A clean chamber runs a few pascals above the room, and its door needs a soft seal all round. 200 doors are built a year.

The door has a raised centre 365 x 313 mm with R26 corners. Round it lies a flat ledge 7.5 mm wide, and the seal sits on that ledge. When the door shuts, the flat rear face of the wall stops 2 mm from the ledge. The wall's opening begins 1.5 mm outside the raised centre, so contact has to be beyond that line.

The door's drive can spare 15 N for closing the seal. The door moves straight towards the wall. It is wiped with alcohol and water at 20 to 25 °C, and no crumbs or joints may shed into the chamber.

Squeezing a solid cord 1.3 m long would take far more than 15 N, so the seal is a lip that bends. A foot 3 mm wide and 1 mm thick is glued to the ledge against the raised centre. From it a lip about 0.9 mm thick slopes outward and up, to 7.2 mm from the centre's edge and 2.5 mm above the ledge.

The wall stops at 2 mm, so the lip is bent back by 0.5 mm. In rubber of 50 Shore A I expect less than 10 N all round, to be tested. Its tip lands 5.7 mm outside the opening and still within the ledge.

EPDM stands up to alcohol and water. I mould the ring in one piece, corners included, because a cut and joined strip would have a joint facing the chamber. The sloping lip has no undercut, so a two-part mould that opens straight will release it.

CAD program (FreeCAD, mm):

```python
"""Door seal."""

import FreeCAD as App
import Part
from FreeCAD import Vector
from math import sqrt

OPENING_W, OPENING_H, OPENING_R = 368, 316, 27.5
DOOR_GAP = 1.5
DOOR_W, DOOR_H, DOOR_R = OPENING_W - 2 * DOOR_GAP, OPENING_H - 2 * DOOR_GAP, OPENING_R - DOOR_GAP
SEAL = [(0, 0), (3, 0), (7.2, 1.6), (7.2, 2.5), (6.9, 2.5), (3, 1), (0, 1)]  # foot and lip, outward from the door's edge and up from its flange

x, y = DOOR_W / 2, DOOR_H / 2
section = Part.makePolygon([Vector(x + u, 0, v) for u, v in SEAL + SEAL[:1]])

# a quarter of the door's edge
start, end = Vector(x, y - DOOR_R, 0), Vector(x - DOOR_R, y, 0)
middle = Vector(x - DOOR_R + DOOR_R / sqrt(2), y - DOOR_R + DOOR_R / sqrt(2), 0)
path = Part.Wire([
    Part.LineSegment(Vector(x, 0, 0), start).toShape(),
    Part.Arc(start, middle, end).toShape(),
    Part.LineSegment(end, Vector(0, y, 0)).toShape(),
])

seal = path.makePipeShell([section], True, False)
seal = seal.fuse(seal.mirror(Vector(0, 0, 0), Vector(1, 0, 0))).removeSplitter()
seal = seal.fuse(seal.mirror(Vector(0, 0, 0), Vector(0, 1, 0))).removeSplitter()

result = seal
Part.show(result)
```
